This cap fixes a drone's tumbling light ring to one of the two struts that turn it. Take x outward along the strut from the craft's centre and z = 0 at the strut's mid-height. The strut is 4 mm square and ends at x = 67.5. A matching half below, part of the ring, carries the strut's lower side from x = 52 and takes two 1.4 mm tapping screws at x = 63.8, y = ±4.7. The ring's inner wall is at 76.5 mm radius. A spring contact lies loose below, and its foot, top face at z = −2.35, must be held down near x = 74.2. Propellers reach x = 56.5, some 18 mm from the strut's axis. The joint carries a 10 N push in any direction and 20 mN·m of torque, and must come apart for repair. 200,000 a year, in straight-opening moulds.

The cap must squeeze the strut so that the ring can't rattle. The square channels in the two halves add up to 3.91 mm of height for a 4 mm strut, so the screws close on the metal and not on the plastic. The square section also carries the torque. PP gives enough to take up that 0.09 mm.

From the sleeve's end at x = 52 the cap grips the strut over 14 mm, so a push on the ring doesn't lever the end out. The sleeve is only 3.3 mm high, far inside the propellers' clearance. The screws stand close beside the strut. Their heads sit in wells on seats at z = 2.

Farther out the cap is a hollow chamber over the contact, with a post that reaches down to z = −2.35 and holds the foot. Its end stops 0.15 mm short of the ring's wall. The mould parts at the underside and opens straight.

The model, in build123d:

```python
"""Clamp cap."""

import math
from build123d import *

WALL = 0.95
DRAFT = 1
RIB_DRAFT = 0.6
GRIP = 0.09
RING_D = 165
RING_W = 6
RING_ROUND = 2.5
RING_WALL = 0.75
RING_OUT, RING_IN = RING_D / 2, RING_D / 2 - RING_W
RIM_SEAT = 2
CLAMP_PLATE = [(61.2, -11.5), (65, -11.5), (73, -8.6), (77, -8.6), (77, 8.6), (73, 8.6), (65, 11.5), (61.2, 11.5)]
CLAMP_X, CLAMP_HALF, CLAMP_H = 61.8, 7.6, 3.8
SOCKET_X, NECK_X, SOCKET_HALF, NECK_HALF = 52, 58, 3.3, 2.9
WINDOW_X, WINDOW_L, WINDOW_H = 55.4, 3, 1  # in the seam on each side of a socket
CLAMP_SCREW_X, CLAMP_SCREW_Y = 63.8, 4.7
CLAMP_VENTS, VENT_PITCH, VENT_X, VENT_Y = 4, 2.2, 71.3, 4.7
CONTACT_T = 0.15
CONTACT_X = 72.6
CONTACT_Z = -2.5
CONTACT_POST_X = CONTACT_X + 1.6
STRUT = 4
STRUT_ROUND = 0.5
STRUT_TO = 67.5
CLEAR_D = 1.6
HEAD_D = 2.7


def both(half):
    """A whole plan from its half at +X."""
    return half + [(-x, y) for x, y in reversed(half)]


def grown(points, by):
    """An anticlockwise outline with every side moved outward."""
    moved = []
    for before, here, after in zip(points[-1:] + points[:-1], points, points[1:] + points[:1]):
        a, b = (Vector(here) - Vector(before)).normalized(), (Vector(after) - Vector(here)).normalized()
        out = Vector(a.Y + b.Y, -a.X - b.X) * (by / (1 + a.dot(b)))
        moved.append((here[0] + out.X, here[1] + out.Y))
    return moved


def plan(points, z, by=0, r=0):
    """A level sketch of an outline, grown and with round corners."""
    with BuildSketch(Plane.XY.offset(z)) as sketch:
        Polygon(*grown(points, by), align=None)
        if r:
            fillet(sketch.vertices(), r)
    return sketch.sketch


def oblong(x0, x1, y0, y1):
    (x0, x1), (y0, y1) = sorted((x0, x1)), sorted((y0, y1))
    return [(x0, y0), (x1, y0), (x1, y1), (x0, y1)]


def lean(height, angle=DRAFT):
    return height * math.tan(math.radians(angle))


def upright(points, plane=Plane.XZ):
    """A sketch of a section, to revolve or extrude."""
    with BuildSketch(plane) as sketch:
        Polygon(*points, align=None)
    return sketch.sketch


def prism(points, root, tip, angle=DRAFT, by=0, r=0):
    """A drafted prism that has this outline at its root and narrows toward its tip."""
    with BuildPart() as part:
        extrude(plan(points, root, by, r), tip - root, dir=(0, 0, 1))
        sides = [face for face in part.faces() if abs(face.normal_at().Z) < 0.5]
        draft(sides, Plane((0, 0, root), z_dir=(0, 0, tip - root)), angle)
    return part.part


def post(d, root, tip, mouth=0):
    """A drafted round post or core pin, of diameter d at its tip; mouth: a lead-in at its root."""
    wide, way = d / 2 + lean(abs(tip - root), RIB_DRAFT), math.copysign(1, tip - root)
    start = [(wide + mouth, root), (wide, root + way * mouth)] if mouth else [(wide, root)]
    with BuildPart() as part:
        revolve(upright([(0, root), *start, (d / 2, tip), (0, tip)]), Axis.Z)
    return part.part


UP = (Align.CENTER, Align.CENTER, Align.MIN)


def clamp_skin(inset=0, end=RING_IN + RING_ROUND):
    """The upper half of the block at the end of a strut; with an inset, the chamber of the strip's contact."""
    with BuildPart() as skin:
        extrude(upright(both([(CLAMP_HALF - inset * 1.15, 0), (CLAMP_HALF - 1.4 - inset * 0.75, 2.5 - inset * 0.75), (3.6 - inset * 0.2, CLAMP_H - inset * (CLAMP_H + CONTACT_Z) / WALL)]), Plane.YZ.offset(CLAMP_X - 1)), 25)
        add(prism(oblong(CLAMP_SCREW_X + 2.2 if inset else CLAMP_X, end - inset, -12, 12), 0, 5, 5), mode=Mode.INTERSECT)
    return skin.part


def strut_seat():
    """The square channel in which a strut is clamped; it is lower than the strut, so that the cap squeezes."""
    with BuildPart() as seat:
        with BuildSketch(Plane.YZ.offset(SOCKET_X - 2)):
            RectangleRounded(STRUT, STRUT - GRIP, STRUT_ROUND - 0.1)
        extrude(amount=STRUT_TO - SOCKET_X + 2)
    return seat.part


def socket_windows():
    with BuildPart() as windows:
        with Locations((WINDOW_X, 0)):
            Box(WINDOW_L, 2 * SOCKET_HALF + 2, WINDOW_H)
    return windows.part


def clamp_half(chamber_end):
    """What a clamp cap and its base on the lower ring have in common, drawn as the cap."""
    with BuildPart() as half:
        add(clamp_skin())
        extrude(plan(CLAMP_PLATE, 0, r=1), RING_WALL + 0.15)
        for x0, x1, size in ((SOCKET_X, NECK_X, SOCKET_HALF), (NECK_X - 1, CLAMP_X + 1.5, NECK_HALF)):
            with BuildPart() as sleeve:
                add(prism(oblong(x0, x1, -size, size), 0, size))
                chamfer(sleeve.edges().group_by(Axis.Z)[-1], 0.6)
        add(clamp_skin(WALL, chamber_end), mode=Mode.SUBTRACT)
        add(strut_seat(), mode=Mode.SUBTRACT)
        add(socket_windows(), mode=Mode.SUBTRACT)
    return half.part


def clamp_screws(z=0):
    return [(CLAMP_SCREW_X, side * CLAMP_SCREW_Y, z) for side in (1, -1)]


with BuildPart() as cap:
    add(clamp_half(RING_OUT))
    with Locations(clamp_screws()):
        add(post(HEAD_D + 1.5, 0, CLAMP_H))
        add(post(HEAD_D + 0.2, CLAMP_H + 0.01, RIM_SEAT), mode=Mode.SUBTRACT)
        Cylinder(CLEAR_D / 2, 2 * CLAMP_H, mode=Mode.SUBTRACT)
    with Locations((VENT_X, 0, 0.5)):
        with GridLocations(VENT_PITCH, 2 * VENT_Y, CLAMP_VENTS, 2):
            Box(1.1, 2, CLAMP_H, align=UP, mode=Mode.SUBTRACT)
    with Locations((CONTACT_POST_X, 0)):  # holds the contact's foot down
        add(post(1.3, CLAMP_H - 0.6, CONTACT_Z + CONTACT_T))
    add(post(2 * RING_IN - 0.4, -CLAMP_H, CLAMP_H + 1), mode=Mode.INTERSECT)

result = cap.part
```
